Three belt axes in each machine need this part, so 900 a year. It holds the motor under the axis bed and keeps most of the belt's pull off the motor's own bearings.

Datum: the shaft's axis, z up from the bed's underside, u along the belt, with the belt leaving toward minus u. Motor: NEMA 23, pilot 38.1 and 1.6 high, clearance holes for M4 on a 47.14 square, shaft 8 mm and 38 long. The pulley has 23 mm flanges and ends at z 24.5. The belt lies at z 8 to 23, 20.7 wide over both runs, and pulls with 125 N.

The bed has M4 threads at u ±35, v ±11, and an opening from u -13.5 to 17.5, v ±15.5. Below it there is room for 84 x 64. A carriage passes over at z 30.5, and its belt clamp can come to u -11.

A shaft held only by the motor would carry the whole 125 N on an overhang. This mount therefore has a tower round the pulley, with a seat for a flanged 8 x 16 x 5 bearing at the shaft's end. If the motor's front bearing lies 5 mm behind its face, the outer one takes about 70 %, or 88 N.

It is milled from 6061-T6 plate. Pilot and bearing seat are bored in line, as they set the shaft straight. The base is 80 x 60 x 8 mm, with M4 threads for the motor and clearance holes to the bed.

The tower's 24 mm bore clears the flanges by 0.5 mm. Its top at z 28.9 passes under the carriage, and its roof starts at u -10.5, just behind the clamp. The belt's side is cut open last. That leaves side walls of 2 mm at the thinnest, yet 88 N at 27.5 mm up bends the tower's foot by only about 6 MPa.

CAD program (CadQuery, mm):

```python
"""Motor mount. Its tower stands round the pulley and holds a bearing on the shaft's end, which takes most of the belt's pull off the motor."""

import cadquery as cq

BOTH = (-1, 1)
CLEARANCE = {3: 3.4, 4: 4.5, 5: 5.5, 6: 6.6, 8: 9}
lead_in = 0.3
motor_holes = 47.14
motor_pilot = 38.1
motor_screws = [(s * motor_holes / 2, t * motor_holes / 2) for s in BOTH for t in BOTH]
mount_size, mount_thick, mount_screws = (80, 60), 8, [(s * 35, t * 11) for s in BOTH for t in BOTH]
tower_u, tower_mouth, tower_bore, tower_roof = (-10.5, 16), -3, 24, (25, 28.9)
fork_half = 14

pulley_seat = 15.99  # 16 N7, for the outer ring of the F688 bearing

roof, top = (mount_thick + w for w in tower_roof)

plate = cq.Workplane("XY").rect(*mount_size).extrude(-mount_thick).edges("|Z").fillet(5)

tower = (
    cq.Workplane("XY")
    .center(sum(tower_u) / 2, 0)
    .rect(tower_u[1] - tower_u[0], 2 * fork_half)
    .extrude(tower_roof[1])
    .edges("|Z")
    .fillet(5)
)
mouth = cq.Workplane("XY", origin=(2 * tower_u[0], -fork_half, 0)).box(
    tower_mouth - 2 * tower_u[0], 2 * fork_half, tower_roof[0], centered=False
)

# A half section (radius, height above the mount's underside)
bore = (
    cq.Workplane("XZ", origin=(0, 0, -mount_thick))
    .polyline([
        (0, 0),
        (motor_pilot / 2 + lead_in, 0),
        (motor_pilot / 2, lead_in),
        (motor_pilot / 2, 2),
        (tower_bore / 2, 2),
        (tower_bore / 2, roof),
        (pulley_seat / 2, roof),
        (pulley_seat / 2, top - lead_in),
        (pulley_seat / 2 + lead_in, top),
        (0, top),
    ])
    .close()
    .revolve(360, (0, 0, 0), (0, 1, 0))
)

mount = (
    plate.union(tower.cut(mouth))
    .cut(bore)
    .faces("<Z")
    .workplane(origin=(0, 0, 0))
    .pushPoints(motor_screws)
    .hole(4, mount_thick)
    .faces("<Z")
    .workplane(origin=(0, 0, 0))
    .pushPoints(mount_screws)
    .hole(CLEARANCE[4], mount_thick)
)

result = mount
```
